At the top of a lifting mast, a strap turns over a roller on a fixed 20 mm steel shaft. A saddle at each end holds the shaft. Yearly need: 120.

Measured from the shaft's axis:
- Each saddle sits on the inner face of an aluminium box rail, 2 mm wall, that reaches from 25 mm behind the axis to 15 mm ahead and ends 73 mm above. The two faces are 240 mm apart, and the shaft is 239 mm long.
- The strap loads the shaft downward with 4.8 kN, 72 mm left of the middle.
- On the left, a retaining ring on the shaft comes within 16 mm of the rail's face.
- A fixed crossbar's underside is 77 mm above. Shaft and roller, 68 mm across, come in from behind under that bar and must come out again for service.
- The shaft must not jump out when the strap is slack.

The shaft has to drop in from above, so the saddle is a block with an open-topped slot, 20.3 mm wide. Its top is 30 mm above the axis. The shaft clears it when raised 40 mm, and the roller's 34 mm radius then still passes under the bar.

The left saddle takes the larger share: 4.8 kN × 186 / 228 = 3.9 kN. At 12 mm thick the pressure under the shaft is 3,900 / (20 × 12) = 16 MPa, and 4 mm remain to the retaining ring. The same thickness leaves about 3 mm of metal on each side of a cross screw.

That M5 screw closes the slot 12.7 mm above the axis, just over the shaft. One cheek is drilled clear and the other tapped. The block is 38 mm wide and reaches 45 mm below the axis, for long welds to the thin rail. The screw goes in from behind, and its 8.5 mm head stands only 6 − 4.25 = 1.75 mm off the rail, so the rear weld is left out for 15 mm there, centred on the screw, or its bead would keep the head off its seat. The model below notes this gap beside the screw's holes. The block is laser cut from 6061-T6 plate, which welds to the rail.

The part in build123d (millimetres):

```python
"""Head saddle, drawn lying flat: x runs ahead, y up and z along the shaft, whose axis passes through the origin."""

from build123d import *

LEFT = (-1, 0, 0)
RIGHT = (1, 0, 0)
STANDING = (Align.CENTER, Align.CENTER, Align.MIN)
PITCH = {3: 0.5, 4: 0.7, 5: 0.8, 6: 1, 8: 1.25}
TAP_DRILL = {3: 2.5, 4: 3.3, 5: 4.2, 6: 5, 8: 6.8}
CLEAR = {3: 3.4, 4: 4.5, 5: 5.5, 6: 6.6, 8: 9}
SHAFT_HOLE = 20.3
SADDLE_T, SADDLE_W, SADDLE_UP, SADDLE_DOWN, KEEPER_UP = 12, 38, 30, 45, 12.7


def drilled(at, along, d, depth, **finish):
    return {"at": at, "along": along, "d": d, "depth": depth, **finish}


def tapped(at, along, size, length):
    return drilled(at, along, TAP_DRILL[size], length + 3 * PITCH[size], tap=size, tap_depth=length)


def cut_holes(holes):
    """Cuts drilled, reamed, tapped and countersunk holes into the piece that is being built."""
    for hole in holes:
        mouth, r = Plane(hole["at"], z_dir=hole["along"]), hole.get("ream", hole["d"]) / 2
        with Locations(mouth):
            Cylinder(r, hole["depth"], align=STANDING, mode=Mode.SUBTRACT)
            if "tap" in hole:
                Cylinder(hole["tap"] / 2, hole["tap_depth"], align=STANDING, mode=Mode.SUBTRACT)
            if "countersink" in hole:
                Cone(hole["countersink"] / 2, 0, hole["countersink"] / 2, align=STANDING, mode=Mode.SUBTRACT)
        with Locations(mouth.offset(hole["depth"])):
            Cone(r, 0, 0.6 * r, align=STANDING, mode=Mode.SUBTRACT)


# The rear weld to the rail is left out for 15 mm, centred on the clear hole, to make room for the screw's head
SADDLE_HOLES = [drilled((-SADDLE_W / 2, KEEPER_UP, SADDLE_T / 2), RIGHT, CLEAR[5], 12), tapped((SADDLE_W / 2, KEEPER_UP, SADDLE_T / 2), LEFT, 5, 12)]

with BuildPart() as saddle:
    with BuildSketch():
        with Locations((0, (SADDLE_UP - SADDLE_DOWN) / 2)):
            RectangleRounded(SADDLE_W, SADDLE_UP + SADDLE_DOWN, 3)
        with Locations((0, SADDLE_UP)):
            SlotCenterToCenter(2 * SADDLE_UP, SHAFT_HOLE, rotation=90, mode=Mode.SUBTRACT)
    extrude(amount=SADDLE_T)
    cut_holes(SADDLE_HOLES)

result = saddle.part
```
